Our winch reel has an open drum: twelve staves, evenly spaced, on which a 4 mm tether is wound. Four identical supports inside keep the staves from being squeezed inward. Design that support; we need 20 a year.

From the reel's axis:
- the staves stand at 15°, 45°, 75° and so on. Their crowns are at radius 83 and their backs reach in to radius 71. They will be slotted to sit on your part;
- six 8 mm tie rods run through the drum at radius 70, at 30°, 90°, 150° and so on, and locate the support;
- a cable and an 18 mm axle need the middle free.

Ninety-six turns wound at 50 N squeeze the drum. Shared by four supports, each stave presses inward on each with 620 N. The reel drips with fresh water.

Twelve equal inward forces at twelve points call for a twelve-sided ring with a corner under each stave. Its straight struts then carry pure compression, where a round ring would also bend between the staves.

The force in a strut is 620 / (2 × sin 15°) = 1,200 N. A section of 6 × 2.5 mm gives 80 MPa, less than half the yield of 5052-H32. Over 37.5 mm from corner to corner, such a strut would buckle at about 3,800 N, three times the load.

The tie rods fall in the middle of every other strut. There the ring widens to a 15 mm eye with an 8.2 mm hole, which leaves 17 mm² beside the rod, slightly more than the strut has. The edge of the bore may still yield a little, and then bears on the rod.

The ring is flat, so it is laser-cut, tumbled to take off sharp edges, and anodised.

The part in build123d (millimetres):

```python
"""Core ring."""

from math import cos, pi, radians, sin
from build123d import *

TIE_ROD_D, TIE_ROD_R, TIE_RODS, FIRST_ROD = 8, 70, 6, 30
STAVES = 12
RING_THICK = 2.5
RING_WIDE = 6
RING_EYE = 15
CUT, ON_BED = Mode.SUBTRACT, (Align.CENTER, Align.CENTER, Align.MIN)


def polar(r, angle, about=(0, 0)):
    return about[0] + r * cos(radians(angle)), about[1] + r * sin(radians(angle))


def ring_of(r, count, start=0):
    return [polar(r, start + 360 * k / count) for k in range(count)]


def outline(corners):
    """A sketch through corners (x, y), or (x, y, radius) where one is rounded."""
    with BuildSketch() as sketch:
        with BuildLine():
            Polyline([c[:2] for c in corners], close=True)
        make_face()
        for x, y, radius in (c for c in corners if len(c) == 3):
            fillet(sketch.vertices().sort_by_distance((x, y, 0))[0], radius)
    return sketch.sketch


def pad(sketch, z0, z1, mode=Mode.ADD, on=Plane.XY):
    """Extrudes a sketch from z0 to z1 above a plane."""
    extrude(on.offset(z0) * sketch, amount=z1 - z0, dir=on.z_dir, mode=mode)


def boss(d, z0, z1, at=((0, 0),), mode=Mode.ADD, on=Plane.XY):
    with Locations(*[on.location * Pos(x, y, min(z0, z1)) for x, y in at]):
        Cylinder(d / 2, abs(z1 - z0), align=ON_BED, mode=mode)


def hole(d, z0, z1, at=((0, 0),), on=Plane.XY):
    boss(d, z0, z1, at, CUT, on)


TIE_ROD_PLACES = ring_of(TIE_ROD_R, TIE_RODS, FIRST_ROD)
STAVE_ANGLES = [360 * (k + 0.5) / STAVES for k in range(STAVES)]


def ring_outline(out, first):
    """Straight struts from stave to stave, with a tie rod in the middle of every other one."""
    return outline(ring_of((TIE_ROD_R + out) / cos(pi / STAVES), STAVES, first))


with BuildPart() as ring:
    pad(ring_outline(RING_WIDE / 2, STAVE_ANGLES[0]), -RING_THICK / 2, RING_THICK / 2)
    pad(ring_outline(-RING_WIDE / 2, STAVE_ANGLES[0]), -RING_THICK / 2, RING_THICK / 2, CUT)
    boss(RING_EYE, -RING_THICK / 2, RING_THICK / 2, TIE_ROD_PLACES)
    hole(TIE_ROD_D + 0.2, -RING_THICK / 2, RING_THICK / 2, TIE_ROD_PLACES)

result = ring.part
```
